- Closes one long side of a field robot's body against rain and dust, to IP54. One design must serve both sides: 40 a year.
- Heights start at the body's lower edge; x runs from the middle.
- The body is 1,240 mm long. Its side stands upright for 113 mm, then leans in at 45° for 148 mm up to the roof.
- M5 threads in the upright part: seven at x = 0, ±229, ±458 and ±597.5, 25 mm up; two at ±597.5, 91 mm up.
- M5 threads in the slope, measured up it from the crease: ±597.5 at 38 and 110; ±500 at 132; 0 and ±153 at 14 and 132.
- A control panel 392 mm wide lies on the slope. Up to seven fittings pass through, 53 mm apart, 74 mm up the slope, each with a nut behind, 25 mm across flats.
- The frame is welded, so threads may be off by 0.5 mm.
- The roof's edge turns down into a lip that runs under the top of the slope. Foam strips, 7 mm wide and 1.5 mm thick, lie on this lip and on the frame. The threads are rivet nuts whose heads stand 1 mm proud; the cover rests on them and squeezes the foam to 1 mm.

A joint along the crease would face the rain, so upright and slope are one sheet with a single 45° bend. The sheet is 1.5 mm 5052, cut flat with all its openings and then folded at a 1.5 mm radius.

The cover is the full 1,240 mm long. Its slope stops 2.5 mm short of the roof's edge line, so it cannot foul the roof. The roof's lip runs on beneath this gap, and the foam strip between lip and cover closes it.

All 21 screw holes are 6.6 mm. That lets an M5 screw move 0.8 mm each way, enough for the frame's 0.5 mm error, and the screw's 9.5 mm head still covers the hole.

One window of 362 × 48 mm replaces seven separate holes. The nuts are 28.9 mm across corners, so the outer ones reach 3 × 53 + 14.4 = 173.4 mm from the middle, and the window reaches 181 mm. A foam strip 7 mm wide runs round the window and seals it against the panel: the strip reaches 181 + 7 = 188 mm, and the panel 196 mm. The panel on top decides which fittings are used, so the same cover fits left and right.

The model, in build123d:

```python
"""Side cover. Skirt and slope in one piece, with a window behind the panel.

y is the height above the ground; the body's lower edge, where the brief's heights start, lies at y = 1152.
The upright's outer face lies on z = 1.5, and the slope leans toward -z.
"""

import math
from collections import namedtuple
from build123d import *

SKIN = 1.5  # covers; every sheet is bent at a radius of its thickness
BELLY_Z = 1152
WINDOW_R = 6
BODY_X, BODY_Y, CREASE_Z, ROOF_Z, SLOPE = 620, 690, 1265, 1370, 45
SLOPE_RISE = ROOF_Z - CREASE_Z
SLOPE_L = SLOPE_RISE * math.sqrt(2)
PANEL_SCREW_X = 153
PANEL_SCREW_U = (14, 132)
SOCKET_U = 74
PANEL_WINDOW = (362, 48)
LIP_SCREW_X = 500
SKIRT_SCREW_PITCH, SKIRT_SCREW_Z, POST_SCREW_Z, SLOPE_SCREW_SPAN = 229, 1177, 1243, 72
COVER_HOLE = 6.6
NUT_HEAD = 1
TUBE = 40
FRAME_X, FRAME_Y, FRAME_TOP = BODY_X - SKIN - NUT_HEAD, BODY_Y - SKIN - NUT_HEAD, ROOF_Z - SKIN - NUT_HEAD
HOOP_X = FRAME_X - TUBE / 2
OUTER_RAIL_Y = FRAME_Y - TUBE / 2
HOOP_Z = FRAME_TOP - TUBE / 2
HOOP_DIAGONAL = BODY_Y + CREASE_Z - (SKIN + NUT_HEAD + TUBE / 2) * math.sqrt(2)  # y + z on the axis of the sloping bars
KNEE_Z, SHOULDER_Y = HOOP_DIAGONAL - OUTER_RAIL_Y, HOOP_DIAGONAL - HOOP_Z
PITCH = {3: 0.5, 4: 0.7, 5: 0.8, 6: 1, 8: 1.25, 10: 1.5, 12: 1.75, 16: 2}
TAP_DRILL = {3: 2.5, 4: 3.3, 5: 4.2, 6: 5, 8: 6.8, 10: 8.5, 12: 10.2}
RUN_OUT = 3  # pitches drilled beyond a blind thread
Holes = namedtuple("Holes", "places d depth kind", defaults=("through",))  # kind: through, flat, tapped or blind; a place's z points out of the face
DOWN = (Align.CENTER, Align.CENTER, Align.MAX)
OUTBOARD = Rot(90, 0, 0)
BOTH = (-1, 1)


def within(frames, places):
    return [frame * place for frame in frames for place in places]


def seen_from(frame, places):
    return [frame.inverse() * place for place in places]


def raised(places, by):
    return [place * Pos(0, 0, by) for place in places]


def shape(*points, plane=Plane.XY, radius=0):
    """A sketch with these corners."""
    with BuildSketch(plane) as sketch:
        with BuildLine():
            Polyline(*points, close=True)
        make_face()
        if radius:
            fillet(sketch.vertices(), radius)
    return sketch.sketch


def mirrored(*points):
    """Corners of an outline that is symmetric about y, from its right half."""
    return [*points, *[(-x, y) for x, y in reversed(points)]]


def drill(*sets):
    for holes in sets:
        with Locations(*holes.places):
            Cylinder(holes.d / 2, holes.depth, align=DOWN, mode=Mode.SUBTRACT)
            if holes.kind == "blind":
                Cylinder(TAP_DRILL[holes.d] / 2, holes.depth + RUN_OUT * PITCH[holes.d], align=DOWN, mode=Mode.SUBTRACT)


def fold(a, b, angle, leaf, t=SKIN):
    """Bends a leaf up (or down, if negative) from the edge a to b of a sheet that lies on z = 0, left of that edge. The leaf's origin is the middle of its root."""
    a, b = Vector(*a), Vector(*b)
    root = Plane((a + b) / 2, x_dir=a - b, z_dir=(0, 0, 1))
    axis = Axis(root.origin + Vector(0, 0, 2 * t if angle > 0 else -t), (a - b) if angle > 0 else (b - a))
    edge = Face(Wire.make_polygon([a, b, b + Vector(0, 0, t), a + Vector(0, 0, t)]))
    revolve(edge, axis, abs(angle))
    normal = Vector(0, 0, 1).rotate(axis, abs(angle))
    extrude(leaf.moved(root.location).rotate(axis, abs(angle)), amount=t, dir=normal)


def setback(angle, t=SKIN):
    """From a bend's sharp outer corner to where the flat ends."""
    return 2 * t * math.tan(math.radians(angle / 2))


ON_SLOPE = Pos(0, -BODY_Y, CREASE_Z) * Rot(SLOPE, 0, 0)  # the skin of the right slope: y runs up it, z out
HOOP_SLOPE_MID = (BODY_Y - (OUTER_RAIL_Y + SHOULDER_Y) / 2 + (KNEE_Z + HOOP_Z) / 2 - CREASE_Z) / math.sqrt(2)
SLOPE_SCREW_U = [HOOP_SLOPE_MID + way * SLOPE_SCREW_SPAN / 2 for way in BOTH]
SKIRT_NUTS = [Pos(x, -FRAME_Y, SKIRT_SCREW_Z) * OUTBOARD for x in (-HOOP_X, *[k * SKIRT_SCREW_PITCH for k in range(-2, 3)], HOOP_X)]
POST_NUTS = [Pos(way * HOOP_X, -FRAME_Y, POST_SCREW_Z) * OUTBOARD for way in BOTH]
SLOPE_NUTS = [ON_SLOPE * Pos(way * HOOP_X, u, -SKIN - NUT_HEAD) for way in BOTH for u in SLOPE_SCREW_U]
SIDE_COVER_PLACE = Pos(0, SKIN - BODY_Y, 0) * OUTBOARD  # y is the height above the ground
LIP_SCREWS = [ON_SLOPE * Pos(way * LIP_SCREW_X, PANEL_SCREW_U[1]) for way in BOTH]
PANEL_SCREWS = [Pos(k * PANEL_SCREW_X, u) for k in (-1, 0, 1) for u in PANEL_SCREW_U]
SIDE_SCREWS = raised(SKIRT_NUTS + POST_NUTS + SLOPE_NUTS, NUT_HEAD + SKIN)

crease = CREASE_Z - setback(SLOPE)
with BuildSketch() as slope:
    add(shape(*mirrored((BODY_X, 0), (BODY_X, SLOPE_L - setback(SLOPE) - 2.5))))
    with Locations((0, SOCKET_U - setback(SLOPE))):
        RectangleRounded(*PANEL_WINDOW, WINDOW_R, mode=Mode.SUBTRACT)
with BuildPart() as cover:
    extrude(shape(*mirrored((BODY_X, BELLY_Z), (BODY_X, crease))), amount=SKIN, dir=(0, 0, 1))
    fold((BODY_X, crease), (-BODY_X, crease), -SLOPE, slope.sketch)
    drill(Holes(seen_from(SIDE_COVER_PLACE, SIDE_SCREWS + LIP_SCREWS + within([ON_SLOPE], PANEL_SCREWS)), COVER_HOLE, SKIN))

result = cover.part
```
